Coolant runs along a motor shaft towards its front bearing. A disc on the shaft has to throw it off, at speeds up to 8,000 rpm, 3,000 discs a year.

Positions are in mm forward of a step on the shaft:
- Shaft seat ⌀46.034 to 46.050, from 0 to 14; the step behind it is ⌀50.
- A lock nut ⌀70 ends level with the step.
- A fixed cover surrounds the disc: recess ⌀113, floor at -1, mouth at 6.
- A pulley may come as close as 14.
- The disc must not creep or turn on the shaft, and no screw or key may upset the balance.
- It also serves as a trimming plane for the finished rotor, worked from the front.
- It has to come off again when the bearing is changed.

With no key or screw allowed, a shrink fit holds the disc. I turn it from C45 steel and grind the bore to 46 H6, up to 0.05 mm smaller than the seat. The tightest fit puts about 130 MPa of hoop stress on the bore and presses on it with about 93 MPa. Together they count as some 195 MPa (von Mises), about 70% of the 275 MPa at which normalised C45 bar of this size yields. Spinning at 8,000 rpm adds only about 15 MPa, which opens the bore by some 0.003 mm, so the grip stays.

The diameter is 112 mm, which leaves 0.5 mm to the recess. At 12 mm thick the disc stands 6 mm inside the cover and 6 mm outside, and ends 2 mm short of the pulley's limit.

The front has 18 blind holes on a 76 mm circle. Fifteen are M4 for balancing screws. Three, evenly spaced, are M5 for a puller. None breaks through, so coolant finds no way past. The front face has a 1 mm dish, 98 mm wide, and the hole mouths are chamfered.

CAD program (CadQuery, mm):

```python
"""Slinger.

z = 0 is its front and z points to the rear, so the step on the shaft is at z = 12.
SLINGER_Y and NUT_Y are its front and back on the motor's own scale, which also runs to the rear.
"""

import cadquery as cq

EDGE, FINE_EDGE = 0.5, 0.3  # chamfers on the cut edges that a hand meets
PITCH = {2.5: 0.45, 3: 0.5, 4: 0.7, 5: 0.8, 6: 1, 8: 1.25, 10: 1.5, 12: 1.75, 16: 2}
SLINGER_Y = -10
NUT_Y = 2
SLINGER_BORE = 46
SLINGER_D, SLINGER_DISH_D, TRIM_CIRCLE, TRIM_HOLES, TRIM_THREAD = 112, 98, 76, 18, (4, 6, 8)
PULLER_HOLES, PULLER_THREAD = 3, (5, 7, 8.5)  # among the balancing holes, to draw the slinger off


def tapped(d, thread, drilled):
    """A blind tapped hole that goes up from z = 0."""
    core = round(d - PITCH[d], 1) / 2
    return (
        cq.Workplane("XZ")
        .polyline([(0, 0), (d / 2, 0), (d / 2, thread), (core, thread), (core, drilled), (0, drilled + 0.6 * core)])
        .close()
        .revolve(360, (0, 0, 0), (0, 1, 0))
        .val()
    )


slinger = (
    cq.Workplane("XY")
    .circle(SLINGER_D / 2)
    .circle(SLINGER_BORE / 2)
    .extrude(NUT_Y - SLINGER_Y)
    .cut(cq.Workplane("XY").circle(SLINGER_DISH_D / 2).extrude(1))
    .edges(cq.selectors.RadiusNthSelector(0))
    .chamfer(EDGE)
    .edges(cq.selectors.RadiusNthSelector(-1))
    .chamfer(EDGE)
)

# the puller's threads, then those for balancing screws between them
step = TRIM_HOLES // PULLER_HOLES
for k in range(step):
    hole = tapped(*(TRIM_THREAD if k else PULLER_THREAD))
    holes = (
        cq.Workplane("XY", origin=(0, 0, 1))
        .polarArray(TRIM_CIRCLE / 2, k * 360 / TRIM_HOLES, 360, PULLER_HOLES)
        .eachpoint(lambda loc: hole.moved(loc), useLocalCoordinates=True)
    )
    slinger = slinger.cut(holes)

result = (
    slinger.edges("%CIRCLE")
    .filter(lambda e: abs(e.Center().z - 1) < 1e-4 and e.radius() < PULLER_THREAD[0])
    .chamfer(FINE_EDGE)
    .faces("<Z")
    .edges(cq.selectors.RadiusNthSelector(0))
    .chamfer(FINE_EDGE)
)
```
